Two angular contact bearings in tandem at the front of an 80,000 rpm spindle need a turning spacer between their inner rings. It must also catch the shaft when compressed air pushes it forward to release a cutter. Positions run rearward from the front bearing's rear face.

- Shaft: ground to 10.004 mm.
- Inner rings: 14 mm across, faces at 0 and 6 mm, clamped by a nut on the shaft.
- Fixed outer spacer: between the outer rings, from 0 to 6 mm, and of one length with the inner spacer, so that both bearings share the thrust; 15 mm bore from 0 to 2.92 mm, then a step facing rearward, where the bore opens to 17.6 mm and widens to 18.6 mm at 3.42 mm. It is slid on from the front, after the inner spacer.
- Rear bearing's outer ring: open to 19 mm at its front face.
- Catch: after 0.08 mm of forward travel the outer spacer must take the push, up to 420 N at standstill. In running nothing may touch.
- We need 1,000 a year.

The spacer has two tasks: keep the inner rings 6 mm apart, and land on the outer spacer before the push loads the balls backwards.

A 17 mm collar does the second. It fills the rear half, with its front face at 3.00 mm, which is 0.08 mm behind the fixed step. It sits at the rear because the shaft moves forward, and because the outer spacer can then slide on from the front. Collar and step overlap from 15 to 17 mm, or 50 mm², so 420 N presses with only 8.4 MPa.

The front part is 13 mm across and runs 1 mm clear of the fixed bore. A short cone thickens the collar's root to 14 mm and still clears it. The bore is 10.010 mm, 0.006 mm over the shaft, so the ring runs nearly true.

It is turned from 100Cr6, hardened to 58 HRC and ground. Its end faces are finished in one setting with the outer spacer's, to lengths equal within 0.002 mm; otherwise one bearing would carry most of the thrust. Hard faces keep their length under the clamping nut and their 0.08 mm through repeated landings.

The model, in FreeCAD:

```python
"""Inner spacer."""

import FreeCAD as App
import Part
from FreeCAD import Vector

FRONT_BORE = 10
FRONT_SEAT = FRONT_BORE + 0.004
PILOT_PLAY = 0.006
SPACER_L = 6
ABUTMENT_D = 13
CATCH_D = 17


def steps(start, *rows, inside=False):
    """Points (diameter, z) of a turned outline from rows (diameter or a cone's two, end station, front chamfer, rear chamfer)."""
    points, z, way = [], 0, 2 if inside else -2
    for d, end, front, rear in [(*row, 0, 0)[:4] for row in rows]:
        (a, b), end = d if isinstance(d, tuple) else (d, d), end - start
        points += [(a + way * front, z), (a, z + front), (b, end - rear), (b + way * rear, end)]
        z = end
    return list(dict.fromkeys((round(d, 3), round(z, 3)) for d, z in points))


def bores(start, *rows):
    return steps(start, *rows, inside=True)


INNER_SPACER_OUT = steps(0, (ABUTMENT_D, SPACER_L / 2 - 0.5, 0.2), ((ABUTMENT_D, ABUTMENT_D + 1), SPACER_L / 2), (CATCH_D, SPACER_L))
INNER_SPACER_IN = bores(0, (FRONT_SEAT + PILOT_PLAY, SPACER_L, 0.2))


def section(outside, inside):
    """Half the section of a round piece."""
    points = [Vector(d / 2, 0, z) for d, z in outside + inside[::-1]]
    return Part.Face(Part.makePolygon(points + points[:1]))


outside = INNER_SPACER_OUT
inside = INNER_SPACER_IN

piece = section(outside, inside).revolve(Vector(0, 0, 0), Vector(0, 0, 1), 360)

result = piece
Part.show(result)
```
